- Gives the front right corner post of a wafer pod stocker a thread for its levelling foot.
- Post: upright steel box section, 50 x 50 mm with 6 mm walls. Its lower end is open, 38 x 38 mm inside, and ends 60 mm above the floor.
- Foot: M12 stud (pitch 1.75 mm) on the post's axis, reaching 48 mm up from the post's end. A lock nut is tightened from below against that end.
- Room: the lowest 100 mm inside the post is free. Nothing may stand out below the post.
- Load: the machine weighs up to 2000 kg. Reckon with a quarter of that on this foot: 2000 x 9.81 / 4 = 4.9 kN upward.
- The frame is welded and then coated; it stands indoors.
- 24 a year.

The post is open below, so it offers no metal to tap. I close it with a block of S235, which welds readily to the steel post. It is cut by laser from 20 mm plate, chamfered, then drilled and tapped M12 through the middle; at 24 a year that needs no tooling.

The block is 37 x 37 mm with 6 mm corner radii, which leaves 0.5 mm of play on each side. At 38 x 38 mm, the size of the opening, it would have none. A rolled section is also rounded inside its corners, by about the 6 mm of its wall, and a 38 mm block with 2 mm radii would foul it there by 1.7 mm. The block sits flush with the post's end, so the lock nut has a flat face to pull against.

The 20 mm thickness gives eleven turns of thread. The foot's 4.9 kN spread over them is 4900 / (π x 12 x 20) = 6.5 MPa. The weld runs round about 138 mm of edge, which makes 36 N per mm. The block's lower edge has a 4 mm chamfer all round, which is welded full and ground flush. Without this groove the bead would stand out below the post, and little of it would be left once ground off. The thread goes right through, because the stud reaches 28 mm beyond the block into the hollow post.

The part in build123d (millimetres):

```python
"""Post plug."""

from build123d import *

TUBE = 50
HEAVY_WALL = 6
UP = (0, 0, 1)
ABOVE = (Align.CENTER, Align.CENTER, Align.MIN)
HERE, CUT = Location(), Mode.SUBTRACT


def several(value):
    return value if isinstance(value, (list, tuple, range)) else [value]


def both(half, middle=0):
    return (middle - half, middle + half)


def spread(frames, places):
    return [frame * place for frame in several(frames) for place in several(places)]


def heading(place, way=UP):
    return [round(v, 6) for v in (place * Pos(*way)).position - place.position]


def boss(d, z0, z1, at=HERE, mode=Mode.ADD):
    with Locations(*spread(at, Pos(0, 0, z0))):
        Cylinder(d / 2, z1 - z0, align=ABOVE, mode=mode)


def bore(d, z0, z1, at=HERE):
    boss(d, z0, z1, at, CUT)


def pad(sketch, z0, z1, at=HERE, mode=Mode.ADD):
    """Extrudes a sketch from z0 to z1 of each place."""
    for place in several(at):
        extrude(place * Pos(0, 0, z0) * sketch, z1 - z0, dir=heading(place), mode=mode)


def oblong(xs, ys, radius=0):
    with BuildSketch() as shape:
        with Locations((sum(xs) / 2, sum(ys) / 2)):
            Rectangle(xs[1] - xs[0], ys[1] - ys[0])
        if radius:
            fillet(shape.vertices(), radius)
    return shape.sketch


PLUG_H = 20
PLAY, GROOVE = 0.5, 4  # play on each side in the post; chamfer that the weld fills
wall = HEAVY_WALL
m = 12

with BuildPart() as plug:
    pad(oblong(both(TUBE / 2 - wall - PLAY), both(TUBE / 2 - wall - PLAY), wall), 0, PLUG_H)  # a rolled section's inside corners have about its wall as radius
    chamfer(plug.edges().group_by(Axis.Z)[0], GROOVE)
    bore(m, 0, PLUG_H)

result = plug.part
```
